On a field drone's landing gear this fitting joins the foot of a leg to a skid, and 12,000 are needed a year. Both are 20 mm tubes with 1 mm walls, square to each other; from the point where their axes cross, the leg's end stands at 15 mm, and M3 cross bolts, square to both axes, pass through the skid at the crossing and through the leg at 31. The ground lies 17.5 mm below the skid's axis and a foam sleeve on the skid begins 25 mm to one side; a hard landing pushes up with 123 N while the leg leans 20° from upright, and the fitting drags through mud, stones and wet crops.

Landing load should pass by contact, not through bolts. The leg's end stands on a ledge inside the fitting: 123 × cos 20° = 116 N on the tube's 60 mm² end is 2 MPa. The M3 bolts then only keep the tubes from slipping out or turning.

I mould it in one piece of glass-filled nylon, which takes knocks and doesn't corrode. A closed sleeve has no seam to catch in crops, and the skid is simply pushed through. The mould parts in the plane of the two tubes, with a slide in each of the three mouths. The bores therefore start 0.1 mm over the tube's size and open by 0.5° toward their mouths.

The sleeve is 44 mm long, which stops 3 mm short of the foam. It is 25 mm across, so 5 mm stays free above the ground. Small flat lands seat the bolts' heads and nuts on the round outside.

CAD program (build123d, mm):

```python
"""Skid tee."""

import math
from build123d import *

DRAFT = 1
M3_CLEAR = 3.4
LEG_D = 20
FITTING_D = 25
TEE_HALF, TEE_L, TEE_SEAT, TEE_BOLT = 22, 44, 15, 31
TEE_FIT = (0.1, 0.5)  # play and draft of the bores
TEE_LEAD_IN = 0.3


def sin(a):
    return math.sin(math.radians(a))


def cos(a):
    return math.cos(math.radians(a))


def tan(a):
    return math.tan(math.radians(a))


def turned(point, angle):
    return (point[0] * cos(angle) - point[1] * sin(angle), point[0] * sin(angle) + point[1] * cos(angle))


def anticlockwise(points):
    area = sum(a[0] * b[1] - b[0] * a[1] for a, b in zip(points, points[1:] + points[:1]))
    return points if area > 0 else points[::-1]


def lathe(profile, on=Plane.XY):
    """A solid of revolution from (radius, height) corners, about the plane's normal."""
    with BuildPart() as solid:
        with BuildSketch(Plane(on.origin, x_dir=on.x_dir, z_dir=-on.y_dir)):
            Polygon(*anticlockwise(profile), align=None)
        revolve(axis=Axis(on.origin, on.z_dir))
    return solid.part


def pin(d, z0, z1, angle=0, at=(0, 0), on=Plane.XY):
    """A boss or core pin of diameter d at z0, narrowing toward z1."""
    spot = Plane(on.from_local_coords((*at, 0)), x_dir=on.x_dir, z_dir=on.z_dir)
    return lathe([(0, z0), (d / 2, z0), (d / 2 - abs(z1 - z0) * tan(angle), z1), (0, z1)], spot)


TEE_FLAT = FITTING_D / 2 + 0.2  # the lands under a cross bolt's head and nut


def branch_plane(angle):
    return Plane((0, 0, 0), x_dir=(0, 0, 1), z_dir=(cos(angle), sin(angle), 0))


def tee_bores(angle, seat, play=0, draft=0):
    """Both halves of the sleeve's bore, the branch's socket and the opening behind its seat."""
    def bore(floor, mouth, on):
        r, edge = (LEG_D + play) / 2, mouth - math.copysign(TEE_LEAD_IN, mouth)
        wide = r + abs(edge - floor) * tan(draft)
        return lathe([(0, floor), (r, floor), (wide, edge), (wide + TEE_LEAD_IN, mouth), (0, mouth)], on)

    branch = branch_plane(angle)
    return [bore(0, TEE_HALF, Plane.YZ), bore(0, -TEE_HALF, Plane.YZ), bore(seat, TEE_L + seat - TEE_SEAT, branch), pin(LEG_D - 3, seat, 0, DRAFT, on=branch)]


def tee(angle, seat, *fit):
    """A sleeve along x with a socket that leaves it at an angle; a cross bolt through each."""
    extra = seat - TEE_SEAT
    bolts = [(0, 0), turned((TEE_BOLT + extra, 0), angle)]
    with BuildPart() as fitting:
        add(lathe([(0, -TEE_HALF), (FITTING_D / 2 - 1, -TEE_HALF), (FITTING_D / 2, 1 - TEE_HALF), (FITTING_D / 2, TEE_HALF - 1), (FITTING_D / 2 - 1, TEE_HALF), (0, TEE_HALF)], Plane.YZ))
        add(lathe([(0, 0), (FITTING_D / 2 - 0.2, 0), (FITTING_D / 2 - 0.2, TEE_L + extra - 1), (FITTING_D / 2 - 1.2, TEE_L + extra), (0, TEE_L + extra)], branch_plane(angle)))
        add([pin(8, side * TEE_FLAT, side * 10, -5, at) for at in bolts for side in (1, -1)])
        add(tee_bores(angle, seat, *fit), mode=Mode.SUBTRACT)
        add([pin(M3_CLEAR, -20, 20, at=at) for at in bolts], mode=Mode.SUBTRACT)
    return fitting.part


result = tee(90, TEE_SEAT, *TEE_FIT)
```
